Under a moving carriage two gears turn within reach of fingers. They need a guard that also holds the carriage's cables. Sizes: x from the track's axis, y across, depth below the carriage plate.

- Gears: one 84 mm across at x 915, one 48 mm across at x 977, both at y 0. Their lowest screw heads lie 28.4 mm deep.
- The large gear meets the track on the inner side. The track's edge is at x 885 and its underside 28 mm deep.
- Wheels 40 mm across stand at x 900, y ±60.
- A fixed cover lies 48 mm deep beyond x 950.
- Four cables of 4, 6, 8 and 8 mm run along y below the gears, between x 885 and 950. They must stay put while the carriage moves, and come out without tools.
- The plate can be tapped anywhere clear of the gears. Ten a year.

A cup with one open side and a cable hook below would need a mould with slides. At ten a year it is laser-sintered in PA12, with 2.5 mm walls.

- The cup is 32 mm deep. Its floor passes the lowest screw heads by 1.1 mm, and its underside stays 16 mm above the fixed cover.
- Toward the track the side is open for the mesh. Only a floor tongue, 96 mm wide, reaches on to x 888. It covers the large gear with 6 mm to spare on each side. A tongue of 76 mm would fit between the wheels, but the teeth would overhang it by up to 4 mm on each side, where a fingertip could reach them between wheel and cup. The outer 10 mm on each side are only 1.5 mm thick and flush with the underside, so that they pass 1.5 mm below the wheels, which end 29 mm deep. The cup's side walls run on to x 920 and end square, about 3 mm from the wheels.
- The small gear's tips clear the end wall by 2.5 mm.
- The hook is 28.5 mm wide inside and 8.5 high, enough for four cables side by side. Its lip leaves a 7 mm opening: the 8 mm sheaths are squeezed through and stay in. The 4 and 6 mm cables would slip out, so they are laid in first and the 8 mm ones keep them there.
- Two M4 screws pass through full-height bosses, so tightening them can't bend the walls.

CAD program (CadQuery, mm):

```python
"""Gear guard. A cup under the two gears, open toward the track, with a hook below for the carriage's cables.
z points up, and the carriage plate's underside is at z = 8"""

import cadquery as cq

RAIL_R = 850
RAIL_W = 70
RAIL_OUT = RAIL_R + RAIL_W / 2
PLATE_Z = 8
GEAR_GUARD_Z, GEAR_GUARD_SCREWS = -24, [(985, -43), (985, 43)]
WALL = 2.5  # printed covers
CLEARANCE = {3: 3.4, 4: 4.5, 5: 5.5, 6: 6.6, 8: 9}

HEIGHT = PLATE_Z - GEAR_GUARD_Z


def block(x0, x1, width, z0, z1):
    """A box from x0 to x1 and z0 to z1, centred on y = 0."""
    return cq.Workplane("XY", origin=(x0, 0, z0)).box(x1 - x0, width, z1 - z0, centered=(False, True, False))


def rods(points, d):
    return cq.Workplane("XY", origin=(0, 0, GEAR_GUARD_Z)).pushPoints(points).circle(d / 2).extrude(HEIGHT)


guard = block(920, 1006, 96, GEAR_GUARD_Z, PLATE_Z).edges("|Z and >X").fillet(5)  # square ends close up to the wheels
guard = (
    guard
    .union(block(RAIL_OUT + 3, 930, 76, GEAR_GUARD_Z, GEAR_GUARD_Z + WALL))
    .union(block(RAIL_OUT + 3, 930, 96, GEAR_GUARD_Z, GEAR_GUARD_Z + 1.5))  # the tongue's thin edges pass below the wheels
    .cut(block(915, 1006 - WALL, 96 - 2 * WALL, GEAR_GUARD_Z + WALL, PLATE_Z))
)

hook = [(889, 0), (889, -11), (922.5, -11), (922.5, -7), (920, -7), (920, -8.5), (891.5, -8.5), (891.5, 0)]
guard = guard.union(
    cq.Workplane("XZ", origin=(0, 0, GEAR_GUARD_Z)).polyline(hook).close().extrude(20, both=True)
)

guard = guard.union(rods(GEAR_GUARD_SCREWS, 9)).cut(rods(GEAR_GUARD_SCREWS, CLEARANCE[4]))

result = guard
```
